- Holds the snap toggle that turns a switch's crossbar, and sets where the toggle stops.
- Datum: the upper links' pivot. X points forward, Y sideways.
- Links: a stack 13.6 mm wide on a fixed 5 mm pin at the datum. A 6 mm knee pin at 22 mm radius and a 5 mm pin at 11.5 mm swing with them, and both stick out on each side.
- Knee positions, measured from straight back: 2 degrees toward +Y at on, 44 degrees toward −Y at off. It must stop solidly at both.
- Crossbar: 18 mm in diameter, at X −42.0, Y 23.8. Its end is fitted from +Y and needs a bearing.
- Hand lever: pivots on 4 mm pins at X −29.9, Y −11.5. Its sides run outside this part, 19 mm apart.
- Mounting: a moulded floor at X −63.1, with 4.5 mm holes at Y −32.2 and 17.8.
- Load: an estimated 1,400 N through the links if a contact welds.
- 1,000 a year; greased.

Pivot, crossbar bearing and stops must keep their distances under 1,400 N. One steel channel holds all three, so most of the links' force closes in steel and not through the moulded floor.

It is laser cut from 2 mm S355 and folded. The sides are 14.4 mm apart, which leaves the links 0.4 mm a side. Outside they measure 18.4 mm, inside the lever's 19.

- **Pivot:** bores of 4.97 mm hold the 5 mm pin by a press fit. They are reamed in line after folding, since this fit sets the toggle's play and a drill alone cuts too wide for it. If the pivot takes the whole load, it bears 1,400 / (2 x 5 x 2) = 70 MPa.
- **Stops:** a curved slot at 22 mm radius ends where the knee pin must halt. The slot at 11.5 mm runs 3 degrees further each way, so the smaller pin never takes the blow.
- **Crossbar:** an 18.3 mm jaw, open toward +Y, lets the bar's end slide in.
- **Web:** two clinch nuts take screws from behind the floor.

The part in FreeCAD (millimetres):

```python
"""Toggle frame. Drawn about the upper links' pivot. The knee pin stops at the ends of the long slot; the jaws bear the crossbar's end."""

import math

import FreeCAD as App
import Part
from FreeCAD import Vector


def turned(v, angle):
    return App.Rotation(Vector(0, 0, 1), angle).multVec(v)


THIN = 2
CLINCH_M4 = 5.4
PRESS = 0.03
FLOOR = 38
BAR_Y = 64
BEARING_D = 18.3
THROW = 26
WIPE = 7.5
ARM_PIVOT = Vector(14, 14, 0)
ARM_NOSE = Vector(49, 4, 0)
LUG_PIVOT = Vector(24, 5, 0)
PAD_T = 2
STRAP_T = 3
NOSE_ON = turned(ARM_PIVOT, -THROW) + turned(ARM_NOSE - ARM_PIVOT, WIPE - THROW)
BAR_H = STRAP_T + 2 * PAD_T - NOSE_ON.y
BAR = Vector(FLOOR + BAR_H, BAR_Y, 0)
FRAME_GAP = 14.4
PIN_HOLE, DOWEL_D, SPRING_PIN_D, GAP = 4.2, 5, 6, 0.2
UPPER_L = 22
LOWER_L = 26
KICK_R = 11.5
PAST_CENTRE = 2
LEVER_BACK = 32
FRAME_SCREWS = (8, 58)


def ray(start, length, angle):
    return start + turned(Vector(length, 0, 0), angle)


def heading(a, b):
    return math.degrees(math.atan2(b.y - a.y, b.x - a.x)) % 360


def elbow(a, first, b, second):
    """The angle at a between the line to b and the first of two links that join a and b."""
    span = (b - a).Length
    return math.degrees(math.acos((first**2 + span**2 - second**2) / (2 * first * span)))


WRIST = BAR + turned(LUG_PIVOT, -90)
ANCHOR = BAR + turned(LUG_PIVOT, -90 - THROW) + Vector(UPPER_L + LOWER_L, 0, 0)
KNEE_OFF, KNEE_ON = heading(ANCHOR, WRIST) + elbow(ANCHOR, UPPER_L, WRIST, LOWER_L), 180 - PAST_CENTRE
FULCRUM = ray(ANCHOR, LEVER_BACK, (KNEE_OFF + KNEE_ON) / 2)


def outline(*corners):
    """A face from corners (x, y) or (x, y, radius)."""
    points = [Vector(c[0], c[1], 0) for c in corners]
    bends = []
    for i, c in enumerate(corners):
        p = points[i]
        if len(c) < 3:
            bends.append((p,))
            continue
        r = c[2]
        back = (points[i - 1] - p).normalize()
        ahead = (points[(i + 1) % len(points)] - p).normalize()
        half = back.getAngle(ahead) / 2
        reach = r / math.tan(half)
        middle = p + (back + ahead).normalize() * (r / math.sin(half) - r)
        bends.append((p + back * reach, middle, p + ahead * reach))
    edges = []
    for i, bend in enumerate(bends):
        edges.append(Part.LineSegment(bends[i - 1][-1], bend[0]).toShape())
        if len(bend) == 3:
            edges.append(Part.Arc(*bend).toShape())
    return Part.Face(Part.Wire(edges))


def channel(t, gap, start, end):
    """The section of a U that opens from its web's outer face at start toward end, with gap between its legs."""
    inner, outer = gap / 2, gap / 2 + t
    return outline(
        (end, -outer), (start, -outer, 2 * t), (start, outer, 2 * t), (end, outer),
        (end, inner), (start + t, inner, t), (start + t, -inner, t), (end, -inner),
    )


def through(face):
    """A face in XY, extruded 10 each way."""
    return face.translated(Vector(0, 0, -10)).extrude(Vector(0, 0, 20))


def stop_slot(radius, start, end, pin):
    """A curved slot whose ends a pin meets at both angles."""
    play = math.degrees(GAP / radius)
    a, b = start + play, end - play
    middle = (a + b) / 2
    r = pin / 2 + GAP
    centre = Vector(0, 0, 0)
    a_in, a_out = ray(centre, radius - r, a), ray(centre, radius + r, a)
    b_in, b_out = ray(centre, radius - r, b), ray(centre, radius + r, b)
    return Part.Face(Part.Wire([
        Part.Arc(a_out, ray(centre, radius + r, middle), b_out).toShape(),
        Part.Arc(b_out, ray(ray(centre, radius, b), r, b + 90), b_in).toShape(),
        Part.Arc(b_in, ray(centre, radius - r, middle), a_in).toShape(),
        Part.Arc(a_in, ray(ray(centre, radius, a), r, a - 90), a_out).toShape(),
    ]))


def jaws(place, d, length):
    """A slot with a round end about place, open toward +y."""
    left, right = place - Vector(d / 2, 0, 0), place + Vector(d / 2, 0, 0)
    up = Vector(0, length, 0)
    return Part.Face(Part.Wire([
        Part.Arc(left, place - Vector(0, d / 2, 0), right).toShape(),
        Part.LineSegment(right, right + up).toShape(),
        Part.LineSegment(right + up, left + up).toShape(),
        Part.LineSegment(left + up, left).toShape(),
    ]))


def hole(d, place):
    return Part.makeCylinder(d / 2, 20, place - Vector(0, 0, 10))


foot, bar = FLOOR - ANCHOR.x, BAR - ANCHOR

section = channel(THIN, FRAME_GAP, foot, 12)
section.rotate(Vector(0, 0, 0), Vector(1, 0, 0), 90)
section.translate(Vector(0, -50, 0))
frame = section.extrude(Vector(0, 100, 0))

side = outline((foot, -40), (foot + 12, -40, 5), (-13, -26, 10), (9, -7, 6), (9, 9, 6), (-14, 12, 8), (-24, 30, 3), (foot, 30))
frame = frame.common(through(side))

cuts = [
    through(jaws(bar, BEARING_D, 20)),
    hole(DOWEL_D - PRESS, Vector(0, 0, 0)),
    hole(PIN_HOLE, FULCRUM - ANCHOR),
    through(stop_slot(UPPER_L, KNEE_ON, KNEE_OFF, SPRING_PIN_D)),
    through(stop_slot(KICK_R, KNEE_ON - 3, KNEE_OFF + 3, DOWEL_D + GAP)),
]
for y in FRAME_SCREWS:
    cuts.append(Part.makeCylinder(CLINCH_M4 / 2, THIN, Vector(foot, y - ANCHOR.y, 0), Vector(1, 0, 0)))
for tool in cuts:
    frame = frame.cut(tool)

result = frame.removeSplitter()
Part.show(result)
```
